The rear end of a pool robot's debris basket opens so that wet leaves can be tipped out, by hand and without tools. From the hinge axis, which runs across the tail on two 2 mm pins at 66 to 78 mm each side of the centre line, pressed into fixed lugs at 67.6 to 72 mm, the basket's fixed part ends at a sill level with the axis and at a seam 82.5 mm forward; its section there is 167 mm wide with its top 51.5 mm up, 7 mm corners and 1.8 mm walls. Fixed keepers stand 82.7 to 84.7 mm forward, 53 mm and more off centre, with lower edges 27 mm up. The door carries two foam floats, 64 x 16 mm in plan, 10.5 to 74.5 mm forward and 58.5 to 74.5 mm off centre, and swings 180 degrees onto rests 17 mm below the axis and 76 mm off centre; 20,000 a year.

The door continues the basket's section: top, sides and tail in one PP moulding with 1.8 mm walls. PP is light, takes pool chemicals, and lets mesh of the same plastic be heat-welded over the windows in top and tail.

Two catches, 16 mm wide and 2.2 mm thick, hang from the top near the seam and hook 1.4 mm under the keepers. A 50 degree ramp on each barb lets a plain pull open them, so there is no button. Bending 1.4 mm over about 24 mm strains the root by 1.5 x 2.2 x 1.4 / 24² = 0.8 %, which PP bears repeatedly.

A ledge across the tail ends in a raised lip for two fingers. Sockets 22 mm deep grip the floats by their upper ends. Lugs take the hinge pins. When the door is fully open, the tail's outer face meets the rests, and a rib inside the wall backs it at each. Slides form the tail and pin holes.

CAD program (FreeCAD, mm):

```python
"""Basket door, shut. x points astern, z up, and y = 0 is the centre line; the hinge axis lies at x = 291.5, z = 69."""

import FreeCAD as App
import Part
from FreeCAD import Vector
from math import radians, sin, tan

PLAY = 0.3  # between mouldings that only meet
BASKET_FRONT, BASKET_END, BASKET_HALF, BASKET_TOP, BASKET_BOTTOM, BASKET_R = -100, 288, 83.5, 120.5, 42, 7
BASKET_WALL = 1.8
DOOR_FRONT, DOOR_SILL, DOOR_HINGE_Y = 209, 69, 72
DOOR_AXIS = (BASKET_END + 3.5, DOOR_SILL)
DOOR_STOP = (76, 52)
CATCH_X = 210.4
CATCH_Y = (54, 72)
CATCH_Z = 96
CATCH_T = 2.2
CATCH_BITE = 1.4
CATCH_RAMP = 50
KEEPER_X = (206.8, 208.8)
HOOK_Z, HOOK_HALF, HOOK_END = (98, 108), (15, 66), 300.5  # ledge and lip
FLOAT_X = (217, 281)
FLOAT_Y = (58.5, 74.5)
FLOAT_SOCKET = 22
DOOR_WINDOW = (214, 284, 7.5, 54)
TAIL_WINDOW = (7.5, 54, 75, 96)
DOWEL_D = 2
BASKET_CEILING = BASKET_TOP - BASKET_WALL
FLOOR_TOP = BASKET_BOTTOM + BASKET_WALL
BASKET_DRAFT = 0.55


def slope(angle):
    return tan(radians(angle))


def block(x0, x1, y0, y1, z0, z1):
    return Part.makeBox(abs(x1 - x0), abs(y1 - y0), abs(z1 - z0), Vector(min(x0, x1), min(y0, y1), min(z0, z1)))


def outline(points, radii=None):
    """A closed flat wire through points, its corners rounded by radii."""
    points, edges, ends = [Vector(*p) for p in points], [], []
    for k, (p, r) in enumerate(zip(points, radii or [0] * len(points))):
        if not r:
            ends.append((p, p, p, 0))
            continue
        a, b = (points[k - 1] - p).normalize(), (points[(k + 1) % len(points)] - p).normalize()
        half = a.getAngle(b) / 2
        ends.append((p + a * (r / tan(half)), p + (a + b).normalize() * (r / sin(half) - r), p + b * (r / tan(half)), r))
    for (start, crown, end, r), following in zip(ends, ends[1:] + ends[:1]):
        if r:
            edges.append(Part.Arc(start, crown, end).toShape())
        edges.append(Part.LineSegment(end, following[0]).toShape())
    return Part.Wire(edges)


def plan(x0, x1, y0, y1, z, r=0):
    return outline([(x0, y0, z), (x1, y0, z), (x1, y1, z), (x0, y1, z)], [r] * 4)


def drafted(x0, x1, y0, y1, z0, z1, draft=1.0, r=0):
    """A block of that plan at z0, which narrows toward z1 by the draft."""
    d = abs(z1 - z0) * slope(draft)
    return Part.makeLoft([plan(x0, x1, y0, y1, z0, r), plan(x0 + d, x1 - d, y0 + d, y1 - d, z1, r - d if r else 0)], True, True)


def prism(points, along, radii=None):
    return Part.Face(outline(points, radii)).extrude(Vector(*along))


def tongue(root, tip, y, half, z0, z1):
    """A flat lug along x, drafted toward its tip."""
    section = lambda x, d: outline([(x, y - half + d, z0 + d), (x, y + half - d, z0 + d), (x, y + half - d, z1 - d), (x, y - half + d, z1 - d)])
    return Part.makeLoft([section(root, 0), section(tip, abs(tip - root) * slope(0.55))], True, True)


def both_sides(*shapes):
    return [s for shape in shapes for s in (shape, shape.mirror(Vector(0, 0, 0), Vector(0, 1, 0)))]


def basket_half(z, inset=0.0):
    return BASKET_HALF - inset + (BASKET_TOP - z) * slope(BASKET_DRAFT)


def basket_stern(z, inset=0.0):
    return BASKET_END - inset + (DOOR_SILL - z) * slope(BASKET_DRAFT)


def basket_body(inset=0.0, low=FLOOR_TOP, front=BASKET_FRONT):
    top = BASKET_TOP - inset
    tunnel = prism([(front, -basket_half(low, inset), low), (front, basket_half(low, inset), low), (front, basket_half(top, inset), top), (front, -basket_half(top, inset), top)], (500, 0, 0), (0, 0, BASKET_R - inset, BASKET_R - inset))
    start = lambda z: front + (z - low) * slope(BASKET_DRAFT)
    return tunnel.common(prism([(start(0), -99, 0), (basket_stern(0, inset), -99, 0), (basket_stern(130, inset), -99, 130), (start(130), -99, 130)], (0, 198, 0)))


def basket_room(inset=BASKET_WALL):
    return basket_body(inset, FLOOR_TOP - 1, BASKET_FRONT - 5)


def door_space(gap=0.0):
    """Above the sill and abaft the seam."""
    return prism([(DOOR_FRONT + gap + 0.3, -99, DOOR_SILL + gap), (300, -99, DOOR_SILL + gap), (300, -99, 130), (DOOR_FRONT + gap - 0.3, -99, 130)], (0, 198, 0))


def corners(x0, x1, y0, y1):
    return [(x0, y0), (x1, y0), (x1, y1), (x0, y1)]


def top_opening(points):
    return prism([(x, y, BASKET_CEILING - 3) for x, y in points], (0, 0, 6), [1] * len(points))


def hinge_lug(y0, y1, side):
    """A lug round the door's axis, on the wall above (1) or below (-1) it"""
    x, z = DOOR_AXIS
    points = [(x - 2.9, z - side * 2.9), (x + 3.5, z - side * 2.9), (x + 3.5, z + side * 8), (x - 4.2, z + side * 8), (x - 4.2, z + side * 1.2), (x - 2.9, z + side * 1.2)]
    return prism([(u, y0, v) for u, v in points], (0, y1 - y0, 0), (2.6, 3.2, 0, 0, 0, 0))


def catch_profile():
    """A door catch, from the root of its front face round the barb, whose top is a ramp that a pull cams back"""
    knee, keeper = CATCH_X - 0.22, KEEPER_X[1] - 0.22
    ramp = lambda x: (x, CATCH_Z - 0.05 + (x - keeper) / slope(CATCH_RAMP))
    tip, low = ramp(keeper - CATCH_BITE)
    return [(CATCH_X, BASKET_CEILING), ramp(knee), (tip, low), (tip, low - 0.5), (knee, low - 4), (CATCH_X + CATCH_T - 0.28, low - 4), (CATCH_X + CATCH_T, BASKET_CEILING)]


def make_basket_door():
    (y0, y1, z0, z1), (ledge, lip) = TAIL_WINDOW, HOOK_Z
    door = basket_body().common(door_space(PLAY))
    door = door.cut(basket_room())
    door = door.cut(both_sides(top_opening(corners(*DOOR_WINDOW)), block(DOOR_FRONT - 1, CATCH_X, *CATCH_Y, BASKET_CEILING - 1, BASKET_TOP + 1)))
    door = door.cut(both_sides(prism([(BASKET_END - 4, y, z) for y, z in corners(y0, y1, z0, z1)], (6, 0, 0), [1] * 4)))
    catch = prism([(x, 0, z) for x, z in catch_profile()], (0, 90, 0)).common(drafted(DOOR_FRONT - 5, DOOR_FRONT + 6, CATCH_Y[0] + 1, CATCH_Y[1] - 1, BASKET_CEILING, CATCH_Z - 6, 0.6))
    door = door.fuse(both_sides(catch)).removeSplitter()
    # a ledge across the tail, with a lip for two fingers
    half = [(HOOK_END, HOOK_HALF[0] + 3), (BASKET_END + 3, HOOK_HALF[1]), (BASKET_END - 1, HOOK_HALF[1] + 0.5)]
    shelf = prism([(x, y, ledge) for x, y in half] + [(x, -y, ledge) for x, y in reversed(half)], (0, 0, 2.4))
    door = door.fuse(shelf.common(tongue(BASKET_END - 1, HOOK_END + 1, 0, 80, ledge, ledge + 2.4))).removeSplitter()
    door = door.fuse(drafted(HOOK_END - 2.2, HOOK_END, -HOOK_HALF[0], HOOK_HALF[0], ledge + 1.2, lip, 1, 0.8)).removeSplitter()
    # sockets of the floats, and ribs from the hinges past the stops
    (fore, aft), (inner, outer), root, mouth = FLOAT_X, FLOAT_Y, BASKET_CEILING + 0.5, BASKET_CEILING - FLOAT_SOCKET
    socket = drafted(fore - 1.2, aft + 1.2, inner - 1.2, outer + 1.2, root, mouth, 0.55).cut(drafted(fore + 0.4, aft - 0.4, inner + 0.4, outer - 0.4, root, mouth, -0.55))
    door = door.fuse(both_sides(socket)).removeSplitter()
    door = door.fuse(both_sides(drafted(BASKET_END - 11, BASKET_END - 0.9, DOOR_STOP[0] - 1.15, DOOR_STOP[0] + 1.15, BASKET_CEILING + 0.5, DOOR_SILL + PLAY, 0.6))).removeSplitter()
    door = door.fuse(both_sides(hinge_lug(DOOR_HINGE_Y + PLAY, DOOR_HINGE_Y + 4.4, 1))).removeSplitter()
    dowel = Part.makeCylinder((DOWEL_D + 0.3) / 2, 198, Vector(DOOR_AXIS[0], -99, DOOR_AXIS[1]), Vector(0, 1, 0))
    return door.cut(dowel).removeSplitter()


result = make_basket_door()
Part.show(result)
```
